We need 40 small pins a year that push a test lever to and fro. Each one stands out radially from a turning hub, and all distances here are from the hub's axis.

The pin seats on an 8 mm flat at 12 mm. Behind the flat comes a plain 4.1 mm hole down to 8.2 mm, then an M4 thread down to 2.5 mm, where the motor's shaft begins. Don't touch the shaft.

A bought soft cap with a 5.8 mm bore and a round inner end is pushed over the pin and must stay on by its own grip. The lever meets the cap at 27.5 mm, just where its round end begins, so the pin must back it up to there. The worst push is 20 N sideways at that point, and it comes and goes all day. It must be possible to change a pin with ordinary hand tools.

The load comes and goes all day, so the pin needs a firm shoulder and a sound root. It is turned from 303 stainless bar, then slotted and passivated.

The body is 6 mm thick, which stretches the 5.8 mm cap by 0.2 mm and holds it. It is 18.5 mm long with a round end of 3 mm radius. The straight part therefore ends 15.5 mm above the shoulder, exactly at the 27.5 mm contact.

Below the shoulder there is a relief 3 mm thick and 1.5 long, so the shoulder seats fully, and then M4 thread to 9 mm. The tip stops at 3 mm from the axis, 0.5 mm clear of the shaft.

The relief is the weakest section: 20 N x 17 mm / 2.65 mm³ = 128 MPa without help from the shoulder, about half the steel's yield. But this load comes and goes, so fatigue decides: the stress swings by ±64 MPa about a mean of 64. Sharp corners in the relief could nearly treble that swing to ±190 MPa, while turned 303 lasts at only about ±180. So the relief has a radius of 0.4 mm at both ends, which brings the swing down to about ±100 MPa and still clears the 4.1 mm hole. A slot 1 mm wide and 1.5 deep takes a screwdriver once the cap is off. Tighten the pin to 0.6 N m, with medium threadlocker so that it can't work loose; a screwdriver still undoes it. That presses the shoulder down with about 0.6 N m / (0.2 x 4 mm) = 750 N, and 280 N is enough to keep its edge from lifting under the push. So the shoulder takes most of the bending off the relief and the first turns of the thread.

The part in OpenSCAD (millimetres):

```openscad
// Pin. Its shoulder lies on z = 0, 12 mm from the hub's axis, and z points outward.

$fn = 96;

PIN_D = 6;
PIN_L = 18.5;
PIN_THREAD = 9;
PIN_THREAD_D = 4;
PIN_RELIEF = [3, 1.5];  // diameter, length
PIN_RELIEF_R = 0.4;
PIN_SLOT = [1, 1.5];  // width, depth
PIN_CHAMFER = 0.5;
eps = 0.01;

function arc(centre, r, from, to, steps = $fn / 4) =
    [for (i = [0:steps]) let (a = from + (to - from) * i / steps)
        centre + r * [cos(a), sin(a)]];

module pin_profile() {
    relief_x = PIN_RELIEF[0] / 2 + PIN_RELIEF_R;
    polygon(concat(
        [
            [0, -PIN_THREAD],
            [PIN_THREAD_D / 2 - PIN_CHAMFER, -PIN_THREAD],
            [PIN_THREAD_D / 2, -PIN_THREAD + PIN_CHAMFER],
            [PIN_THREAD_D / 2, -PIN_RELIEF[1]]
        ],
        // both ends of the relief, against fatigue
        arc([relief_x, -PIN_RELIEF[1] + PIN_RELIEF_R], PIN_RELIEF_R, 270, 180),
        arc([relief_x, -PIN_RELIEF_R], PIN_RELIEF_R, 180, 90),
        [[PIN_D / 2, 0]],
        arc([0, PIN_L - PIN_D / 2], PIN_D / 2, 0, 90)
    ));
}

difference() {
    rotate_extrude() pin_profile();

    // for a screwdriver
    translate([-PIN_D / 2, -PIN_SLOT[0] / 2, PIN_L - PIN_SLOT[1]])
        cube([PIN_D, PIN_SLOT[0], PIN_SLOT[1] + eps]);
}
```
